This joint holds a 35 mm carbon tube on a flat plate of an underwater camera rig, with the tube's axis 33 mm above the plate, and lets the tube swing through 90° about an axis square to the plate before it is locked. The plate offers a 12.1 mm pivot hole and three M6 threads, 120° apart on a 37 mm radius, whose screws may pull 8 kN each; a bought M6 hand lever of 2.7 kN, with a 25 mm stud and a 1.6 mm washer under it, must grip and free the tube. In use the swing must hold 29 N m, and on deck the tube brings 39 N m of bending and 10 N m of twist; it stays wet with sea water, and twelve are needed a year.

Swing and grip meet in one piece, milled from 6061-T6 billet: a slit ring on a disc. It is anodised against the sea water, and the stainless screws and lever go in with insulating grease.

The 90 mm disc turns on a 12 mm pilot. Three arc slots, each 90° long between end centres, pass over the screws, and their ends are the stops. Locked, the screws hold 3 × 8,000 × 0.15 × 0.037 = 133 N m.

The disc is 8 mm thick. With a washer and a 4 mm head it reaches 13.6 mm, under a tube whose lower side is at 15.5 mm, so a flat spanner can reach the screws.

The ring is 28 mm wide with a wall of about 7.5 mm, bored to 35.06 mm. A 2 mm slit beside the tube is closed by the lever, which grips with roughly 0.15 × π × 2,700 × 0.0175 = 22 N m against the twist of 10. The lug tapers toward its end, so that it clears the washers when the screws stand at the ends of their slots.

The part in FreeCAD (millimetres):

```python
"""Swivel clamp."""

import FreeCAD as App
import Part
from FreeCAD import Vector
from math import cos, radians, sin, tan

TUBE_SEAT = 35.06
DISC_D, DISC_T, PILOT_D, PILOT_H = 90, 8, 12, 4
SLOT_R, SLOT_W, SLOT_HALF, SLOTS = 37, 6.6, 45, (0, 120, 240)
RING_D, RING_W, RING_Z = 50, 28, 33
LUG_X, LUG_END, LUG_TOP, LUG_SLOPE, LUG_SEAT, SLIT_Z, SLIT_W = -25.5, -33, 49, 15, 12.5, 38, 2
PITCH = {3: 0.5, 4: 0.7, 5: 0.8, 6: 1, 8: 1.25, 10: 1.5}
CLEAR = {3: 3.4, 4: 4.5, 5: 5.5, 6: 6.6, 8: 8.4}


def turned(points):
    """Revolves a half section (r, z) about z."""
    half = [Vector(r, 0, z) for r, z in points]
    face = Part.Face(Part.makePolygon(half + half[:1]))
    return face.revolve(Vector(0, 0, 0), Vector(0, 0, 1), 360)


def bore(d, z0, z1):
    return Part.makeCylinder(d / 2, abs(z1 - z0), Vector(0, 0, min(z0, z1)))


def block(x, y, z):
    return Part.makeBox(x[1] - x[0], y[1] - y[0], z[1] - z[0], Vector(x[0], y[0], z[0]))


def drill_depth(m, depth):
    return depth + 2 * PITCH[m]


def drilled(d, depth):
    """A blind hole under each location, with the drill's point."""
    point = d / 2 / tan(radians(59))
    return bore(d, 1, -depth).fuse(Part.makeCone(0, d / 2, point, Vector(0, 0, -depth - point)))


def tapped(m, depth):
    return bore(m, 1, -depth).fuse(drilled(m - PITCH[m], drill_depth(m, depth)))


def polar(r, angle):
    return r * cos(radians(angle)), r * sin(radians(angle))


def arc_slot(a):
    """An arc slot with round ends, centred on angle a."""
    def at(r, angle):
        return Vector(*polar(r, angle), 0)

    inner, outer = SLOT_R - SLOT_W / 2, SLOT_R + SLOT_W / 2
    start, end = a - SLOT_HALF, a + SLOT_HALF
    start_tip = at(SLOT_R, start) + at(SLOT_W / 2, start - 90)
    end_tip = at(SLOT_R, end) + at(SLOT_W / 2, end + 90)
    edges = [
        Part.Arc(at(outer, start), at(outer, a), at(outer, end)).toShape(),
        Part.Arc(at(outer, end), end_tip, at(inner, end)).toShape(),
        Part.Arc(at(inner, end), at(inner, a), at(inner, start)).toShape(),
        Part.Arc(at(inner, start), start_tip, at(outer, start)).toShape(),
    ]
    return Part.Face(Part.Wire(edges)).extrude(Vector(0, 0, DISC_T))


def make_swivel_clamp():
    """A slit ring for a tube along y, on a disc that turns on its pilot and is locked through three arc slots."""
    # Ring and lug, seen along y
    x, z = polar(RING_D / 2, 90 + LUG_SLOPE)
    mx, mz = polar(RING_D / 2, 45)
    y = -RING_W / 2
    foot_left = Vector(LUG_END, y, DISC_T)
    foot_right = Vector(RING_D / 2, y, DISC_T)
    side = Vector(RING_D / 2, y, RING_Z)
    crown = Vector(x, y, RING_Z + z)
    lug = Vector(LUG_END, y, RING_Z + z + (LUG_END - x) * tan(radians(LUG_SLOPE)))
    profile = Part.Wire([
        Part.LineSegment(foot_left, foot_right).toShape(),
        Part.LineSegment(foot_right, side).toShape(),
        Part.Arc(side, Vector(mx, y, RING_Z + mz), crown).toShape(),
        Part.LineSegment(crown, lug).toShape(),
        Part.LineSegment(lug, foot_left).toShape(),
    ])
    clamp = Part.Face(profile).extrude(Vector(0, RING_W, 0))

    # Ring and lug, seen from above
    half = [(LUG_END, 3), (LUG_X + 3, RING_W / 2), (RING_D / 2, RING_W / 2)]
    outline = [Vector(px, py, 0) for px, py in half + [(px, -py) for px, py in half[::-1]]]
    plan = Part.Face(Part.makePolygon(outline + outline[:1]))
    clamp = clamp.common(plan.extrude(Vector(0, 0, RING_Z + RING_D)))

    # Disc with its slots and pilot
    disc = Part.makeCylinder(DISC_D / 2, DISC_T)
    for a in SLOTS:
        disc = disc.cut(arc_slot(a))
    pilot = turned([(0, 0), (PILOT_D / 2, 0), (PILOT_D / 2, 0.4 - PILOT_H), (PILOT_D / 2 - 0.4, -PILOT_H), (0, -PILOT_H)])
    clamp = clamp.fuse(disc).fuse(pilot).removeSplitter()

    # Tube seat and slit
    tube = bore(TUBE_SEAT, -RING_W, RING_W).rotated(Vector(0, 0, 0), Vector(1, 0, 0), 90)
    clamp = clamp.cut(tube.translated(Vector(0, 0, RING_Z)))
    clamp = clamp.cut(block((LUG_END - 1, -10), (-RING_W, RING_W), (SLIT_Z, SLIT_Z + SLIT_W)))

    # Clamping screw
    for hole in (
        bore(LUG_SEAT, LUG_TOP - SLIT_Z, RING_D),
        bore(CLEAR[6], 1, LUG_TOP - SLIT_Z),
        tapped(6, 16),
    ):
        clamp = clamp.cut(hole.translated(Vector(LUG_X, 0, SLIT_Z)))
    return clamp


result = make_swivel_clamp()
Part.show(result)
```
